The suction inlet in a pool cleaner's belly is a piece that the owner takes out by hand to clear leaves. Datum: the middle of the front axle in plan, and the chassis floor; depths are downward.

The floor's opening is 46.8 mm wide and runs from y = -15.2 to 15.9 mm. At x = ±25.6 two spring tongues face it, between y = -6 and 12, with tips 10.2 mm down. They slope down and outward at 29° from level, and can be pressed outward.

At y = ±22, 4.3 mm down, lie two rows of flap hinges with 8 mm beads. The slots are open below across the middle, and the inlet has to keep the beads from dropping out there. The middle two beads of a row end 1.3 mm from the centre line, with 3.2 mm pips reaching to 0.5 mm, and must stay apart. The rear row's two middle flaps also stop against the inlet when they hang, 11° short of plumb.

It passes 2 l/s and debris of 15 mm, under 30 kPa of vacuum. 60,000 a year.

The opening comes first. A D of 31 × 21 mm passes a 15 mm stone with room to spare. Its 530 mm² gives 2 l/s a speed of 3.8 m/s.

Round it is a box 50 × 34.6 mm with a shallow rim that plugs into the floor's opening. Vacuum pulls it upward, so the latches only have to hold it when the pump is off. Two barbs rest on the tongues' tips. Their undersides stand square to the tongues, which prop them like pawls and swing clear when pressed.

Tabs 20 mm wide reach out under both hinge rows, 0.2 mm below the beads. The rear tab's lower outer edge also stops that row's two middle flaps. Keys 2 mm wide stand between the middle beads and stop short of the pips.

ABS is stiff, cheap and stands pool water. The mould parts at the barbs and the tops of the tabs, so no slides are needed. The underside is recessed to a 2.5 mm roof, with a 1.5 mm wall round the opening's sides and rear.

The part in build123d (millimetres):

```python
"""The inlet, or throat. Its barbs latch on the spring tongues; its tabs close the hinges' slots, and its keys keep the middle beads apart.

y points forward and z up, from the middle of the front axle; the chassis floor is at z = -43.7.
"""

import math
from build123d import *

WALL = 2.5
DRAFT = 0.6
PLAY = 0.3
FLOOR_Z = -43.7
DIVIDER_X = 25.6
DIVIDER_KNEE = (84, -88.5)
TONGUE_SLITS_Y = (-6.3, 12.6)
HINGE_Y = 22
HINGE_Z = -48
BEAD_R = 4
HINGE_PLAY = 0.2
FLAP_PITCH = 51
BEAD_END = 24.2
KEY_Y = 19.9
THROAT_X, THROAT_Y, THROAT_Z, THROAT_TAB_X, THROAT_TAB_Y = 25, 17.3, -56, 10, 21.5
TONGUE_TIP_Z, THROAT_BARB = THROAT_Z + 2.1, 0.8
TONGUE_SLOPE = math.degrees(math.atan((THROAT_Z - DIVIDER_KNEE[1]) / (DIVIDER_KNEE[0] - DIVIDER_X)))
THROAT_SEAT_Z = HINGE_Z - BEAD_R - HINGE_PLAY
THROAT_RECESS_X, THROAT_RECESS_Y, OPENING_X, OPENING_Y = 22, (-13.2, 14.1), 15.7, 13.4
THROAT_RIB = ((10.2, -14), (11.8, -14), (13.8, 1), (9.3, -4.8), (11.1, -6.8))  # from the rear wall to the opening's shoulder
MOUTH_X, MOUTH_Y = 23.4, (-15.2, 15.9)
XY, YZ = Plane.XY, Plane.YZ
XZ = Plane(origin=(0, 0, 0), x_dir=(1, 0, 0), z_dir=(0, -1, 0))
CUT = Mode.SUBTRACT
SIDES = (1, -1)


def polar(r, degrees, centre=(0, 0)):
    return centre[0] + r * math.cos(math.radians(degrees)), centre[1] + r * math.sin(math.radians(degrees))


def loop(*points, heights=None):
    """A closed wire through (x, y); (x, y, r) is a corner rounded to r, and ("via", x, y) lies on an arc."""
    spot = lambda k: Vector(*points[k % len(points)][:2], heights[k % len(points)] if heights else 0)
    path = []
    for k, p in enumerate(points):
        if p[0] == "via":
            path.append((Vector(*p[1:]), True))
        elif len(p) == 3 and p[2]:
            here = spot(k)
            back, on = ((spot(k + way) - here).normalized() for way in (-1, 1))
            half = math.acos(back.dot(on)) / 2
            crown = here + (back + on).normalized() * (p[2] / math.sin(half) - p[2])
            path += [(here + back * (p[2] / math.tan(half)), False), (crown, True), (here + on * (p[2] / math.tan(half)), False)]
        else:
            path.append((spot(k), False))
    edges = []
    for k, (start, via) in enumerate(path):
        (step, bent), (after, _) = path[(k + 1) % len(path)], path[(k + 2) % len(path)]
        if not via:
            edges.append(Edge.make_three_point_arc(start, step, after) if bent else Edge.make_line(start, step))
    return Wire(edges)


def outline(*points):
    face = Face(loop(*points))
    return face if face.normal_at().Z > 0 else -face


def rect(x0, x1, y0, y1, r=0):
    return outline((x0, y0, r), (x1, y0, r), (x1, y1, r), (x0, y1, r))


def both_sides(*solids):
    return [*solids, *(s.mirror(YZ) for s in solids)]


def prism(sketch, plane, start, end, draft=DRAFT):
    """The sketch, laid on the plane at start and drawn to end; its walls lean in by the draft on the way."""
    way, solids = Vector(0, 0, end - start), []
    for face in sketch.faces():
        solid = Solid.extrude(face, way)
        if draft:
            solid = solid.draft([f for f in solid.faces() if abs(f.normal_at().Z) < 0.5], Plane((0, 0, 0), z_dir=way), draft)
        solids.append(solid.transform_shape(plane.offset(start).reverse_transform))
    return solids[0] if len(solids) == 1 else Compound(solids)


def parted(sketch, plane, low, parting, high):
    """A body with draft both ways from the mould's parting."""
    return prism(sketch, plane, parting, low) + prism(sketch, plane, parting, high)


def throat_mouth(grow=0.0):
    x, y = OPENING_X + grow, OPENING_Y + grow
    return outline((-x, y, 1.5), (x, y, 1.5), (x, 6.3 - grow / 4, 4), (0, -19.5 - 1.9 * grow, 12.5 + grow), (-x, 6.3 - grow / 4, 4))


def barb_z(x):
    """The underside of a throat's barb stands square to its tongue, which props it like a pawl and swings clear when pressed."""
    corner_x, corner_z = polar(0.25, 180 - TONGUE_SLOPE, (DIVIDER_X, TONGUE_TIP_Z))
    return corner_z + (x - corner_x) / math.tan(math.radians(TONGUE_SLOPE))


top, seat, root, tip = FLOOR_Z, THROAT_SEAT_Z, THROAT_X - 0.5, DIVIDER_X + THROAT_BARB
parting = barb_z(tip)
barb = outline((root, barb_z(root)), (tip, parting), (tip, parting + 0.4), (root, top - 1.5))
plug = rect(-MOUTH_X + 0.2, MOUTH_X - 0.2, MOUTH_Y[0] + 0.2, MOUTH_Y[1] - 0.2, 1)
key = FLAP_PITCH / 2 - BEAD_END - PLAY
with BuildPart() as throat:
    add(parted(rect(-THROAT_X, THROAT_X, -THROAT_Y, THROAT_Y, 0.8), XY, THROAT_Z, parting, top))
    for side in SIDES:
        tab = rect(-THROAT_TAB_X, THROAT_TAB_X, side * (THROAT_RECESS_Y[1] + 0.1), side * THROAT_TAB_Y, 0.6)
        add(prism(tab, XY, seat, THROAT_Z - 0.6))
        add(prism(rect(1 - THROAT_TAB_X, THROAT_TAB_X - 1, side * (THROAT_Y - 1.65) + 0.45, side * HINGE_Y), XY, top, seat), mode=CUT)
        add(prism(rect(-key, key, side * (THROAT_Y - 2.5), side * KEY_Y), XY, seat, top - 1.5))
    add(both_sides(prism(barb, XZ, -TONGUE_SLITS_Y[1] + 1.5, -TONGUE_SLITS_Y[0] - 1.5, 0)))
    add(prism(plug - rect(-MOUTH_X + 1.8, MOUTH_X - 1.8, MOUTH_Y[0] + 1.8, MOUTH_Y[1] - 1.8), XY, top, top + 2.8))
    add(prism(rect(-THROAT_RECESS_X, THROAT_RECESS_X, *THROAT_RECESS_Y, 0.6) - throat_mouth(1.5), XY, THROAT_Z, top - WALL, 2), mode=CUT)
    add(both_sides(prism(outline(*THROAT_RIB), XY, top - WALL + 0.5, THROAT_Z + 0.3)))
    add(prism(throat_mouth(), XY, THROAT_Z - 1, top, -1.5), mode=CUT)

result = throat.part
```
